Fourteen of these sheets, stacked 5 mm high, make the iron core of a small racing motor with twelve coils. The core is bonded on a 10.6 mm tube and runs inside a ring of fourteen magnets that measures 22.5 mm across its inner faces. At 30,000 rpm the field in the iron alternates at 3,500 Hz, so losses matter. The slots get a 0.15 mm lining and are wound through their mouths with 0.55 mm wire. The sheets must line up on a mandrel while they are joined. The shop's thinnest strip is 0.35 mm, and it needs 28,000 sheets a year.

28,000 flat, identical pieces pay for a progressive die. Eddy losses grow with the square of the sheet's thickness, so the thinnest strip, 0.35 mm electrical steel, is the choice. Fourteen make 4.9 mm, and bonding varnish fills the rest.

The outside is 22 mm, for a 0.25 mm air gap, and the bore 10.63, which leaves a film for the adhesive. Twelve teeth, 1.7 mm wide, stand on a ring 13 mm across and end in shoes 0.7 mm thick that spread the flux and keep the coils in. The slot mouths are 1.3 mm: lined on both sides they still pass 1.0, enough for the wire. Slot corners are rounded by 0.3 mm.

A half-round notch in the bore keys the sheets to the mandrel. It lies under a tooth and not under a slot, where the ring is thinnest.

The part in CadQuery (millimetres):

```python
"""Stator sheet."""

import math
import cadquery as cq

TUBE_D = 10.6
STATOR_D = 22
TEETH = 12
SHEET_T = 0.35
STATOR_BORE, STATOR_RING_D, TOOTH_W, SHOE_D, SLOT_MOUTH = TUBE_D + 0.03, 13, 1.7, 20.6, 1.3  # the play is for retaining compound
STACKING_NOTCH = 1  # for the key of the mandrel on which the sheets are stacked, bonded and wound


def polar(radius, angle):
    return radius * math.cos(math.radians(angle)), radius * math.sin(math.radians(angle))


def slot_corner(radius):
    """Where the flank of a tooth meets a circle about the axis."""
    return polar(radius, 180 / TEETH - math.degrees(math.asin(TOOTH_W / 2 / radius)))


def stator_slot():
    """One winding slot about +x, with its mouth."""
    xi, yi = slot_corner(STATOR_RING_D / 2)
    xo, yo = slot_corner(SHOE_D / 2)
    mouth = cq.Workplane("XY").center(STATOR_D / 2, 0).rect(2, SLOT_MOUTH).extrude(SHEET_T)
    return (
        cq.Workplane("XY")
        .moveTo(xi, -yi)
        .lineTo(xo, -yo)
        .threePointArc((SHOE_D / 2, 0), (xo, yo))
        .lineTo(xi, yi)
        .threePointArc((STATOR_RING_D / 2, 0), (xi, -yi))
        .close()
        .extrude(SHEET_T)
        .edges("|Z")
        .fillet(0.3)
        .union(mouth)
    )


slot = stator_slot()
notch = cq.Workplane("XY").center(STATOR_BORE / 2, 0).circle(STACKING_NOTCH / 2).extrude(SHEET_T)
sheet = cq.Workplane("XY").circle(STATOR_D / 2).circle(STATOR_BORE / 2).extrude(SHEET_T).cut(notch)
for i in range(TEETH):
    sheet = sheet.cut(slot.rotate((0, 0, 0), (0, 0, 1), (i + 0.5) * 360 / TEETH))

result = sheet
```
